An 18 kg battery slides sideways into a cleaning robot, over the sill of a doorway. It needs a seat that holds it just above that sill, on the robot's base plate.

Datum: the base plate's top, the robot's centre line (x to the right), and the battery's front face (y forward).
- Battery: 320 mm long, from x −127 to 193, and 145 mm deep.
- Sill: 39 mm high. The door's wall has its inner face at x 190.
- Behind and to the left of the battery, locating strips 12 mm wide will be welded on the seat, within 1 mm of it.
- An air hose passes on the left; its near side is at x −141.
- A bulkhead stands at y 0.
- Shock: three times the battery's weight.
- Dry, but damp air. 600 a year.

The seat is a bridge: one 3 mm steel sheet, bent down along both long sides and welded to the base by its edges. Bending gives legs and top in one piece, where a block or a frame of bars would need more cutting and welding.

It is 41 mm high, so the battery clears the sill by 2 mm. The channel is 160 mm wide, and its flat top reaches 160 mm behind the battery's front face, enough for the rear strip. It runs from x −140 to 189, 1 mm short of both hose and wall.

At three times its weight the battery presses with 530 N over 320 mm. Across the 154 mm between the legs that bends the sheet to about 21 MPa, and it sags under 0.2 mm. S235 welds straight to the frame and is coated with it.

The part in CadQuery (millimetres):

```python
"""Battery stool, drawn upside down: its top face lies at z = 0 and its legs point up.

x is the robot's. y = 0 is the middle of the channel's width, which stands 87.5 behind the battery's front face.
FLOOR (the base plate's top) and BATTERY_LOW are heights above the ground.
"""

import cadquery as cq

FLOOR = 215
WALL_X = 190
BATTERY = (320, 145, 198)
BATTERY_X = 33
BATTERY_LOW = 256


def channel(plane, wide, high, t, r):
    """The section of a U of these outside sizes."""
    side, bend = wide / 2, r + t
    return (
        plane.moveTo(-side, high)
        .lineTo(-side, bend)
        .tangentArcPoint((bend, -bend))
        .lineTo(side - bend, 0)
        .tangentArcPoint((bend, bend))
        .lineTo(side, high)
        .lineTo(side - t, high)
        .lineTo(side - t, bend)
        .tangentArcPoint((-r, -r))
        .lineTo(bend - side, t)
        .tangentArcPoint((-r, r))
        .lineTo(t - side, high)
        .close()
    )


SEAT_SHEET, SEAT_X = (160, BATTERY_LOW - FLOOR, 3, 4), (BATTERY_X - BATTERY[0] / 2 - 13, WALL_X - 1)

stool = channel(cq.Workplane("YZ", origin=(SEAT_X[0], 0, 0)), *SEAT_SHEET).extrude(SEAT_X[1] - SEAT_X[0])

result = stool
```
